- Swivel pin between a caster fork and the underside of a robot vacuum cleaner. The user must be able to pull the caster out by hand to clear hair.
- Datum: the fork's top face, up positive.
- Fork (plastic): bore 4.93 mm, 7.9 mm deep. The pin stays in it for good.
- Chassis (plastic): bore 5.25 mm at its narrowest, from 0 to 10.7 mm, with 45° cones at both ends. The pin turns in it.
- A bought snap ring of 0.6 mm round wire, 6 mm across outside and with a gap of 2.4 mm, rests above the chassis boss. It must close enough to pass the bore.
- Worst load: a sideways knock equal to the robot's weight, 33 N, on the roller 21 mm below the datum.
- Wet floors and dust; 50,000 a year.

A short, plain pin in these numbers is cold headed from wire, and its knurl and groove are rolled, so hardly any steel is wasted. Zinc plating protects the C10C steel from wet floors.

The diameter is 5 mm. The knock gives 33 × 21 = 690 N mm at the mouth of the chassis bore; over 12.3 mm³ that is 56 MPa, far below yield.

The pin is 21.1 mm long. Its lower 7.9 mm are knurled and pressed into the fork. The groove lies from 11.1 to 11.85 mm, so the ring sits 0.4 mm above the boss and the caster turns freely.

The groove's floor is 3.8 mm across, so that the wire can sink wholly into it. In the 5.25 mm bore the ring's inside closes to 4.05 mm, which leaves 0.25 mm; a 4 mm floor would leave 0.05 mm, no more than a moulded bore strays.

With the brief's 6 mm ring the caster can't be relied on to come out by hand. Closing takes π × 0.75 = 2.4 mm, that ring's whole gap, and at rest the middle of its wire runs 0.2 mm outside the pin, so the groove's edge presses the wire outward, 42° off the axis, almost as hard as the 45° cone presses it inward, and friction locks it. The caster's designer is therefore asked for a ring 5.6 mm across outside, of the same wire and gap, and the groove is drawn for it. The middle of its wire runs on the pin's surface, so the groove presses it straight along the axis. Friction of about 0.35 on the plastic and 0.2 on the zinc takes up 19° + 11° = 30° of the cone's 45°, and the ring closes. That takes π × 0.35 = 1.1 mm of its gap. At rest it is still 0.35 mm wider than the bore at its narrowest, and so holds the caster when the robot is lifted. Both ends are chamfered for entry.

The part in CadQuery (millimetres):

```python
"""Caster stem. z = 0 is the floor; the brief's datum, the fork's top face, is at z = FORK_Z."""

import cadquery as cq

FORK_Z = 30

STEM = [(0, 22.1), (2.1, 22.1), (2.5, 22.6), (2.5, FORK_Z + 11.1), (1.9, FORK_Z + 11.1), (1.9, FORK_Z + 11.85), (2.5, FORK_Z + 11.85), (2.5, FORK_Z + 12.8), (2.1, FORK_Z + 13.2), (0, FORK_Z + 13.2)]

# knurled in the fork; a wire ring in the groove, 5.6 across outside, snaps over the chassis's boss, and lets the caster out by hand
stem = cq.Workplane("XZ").polyline(STEM).close().revolve(360, (0, 0), (0, 1))

result = stem
```
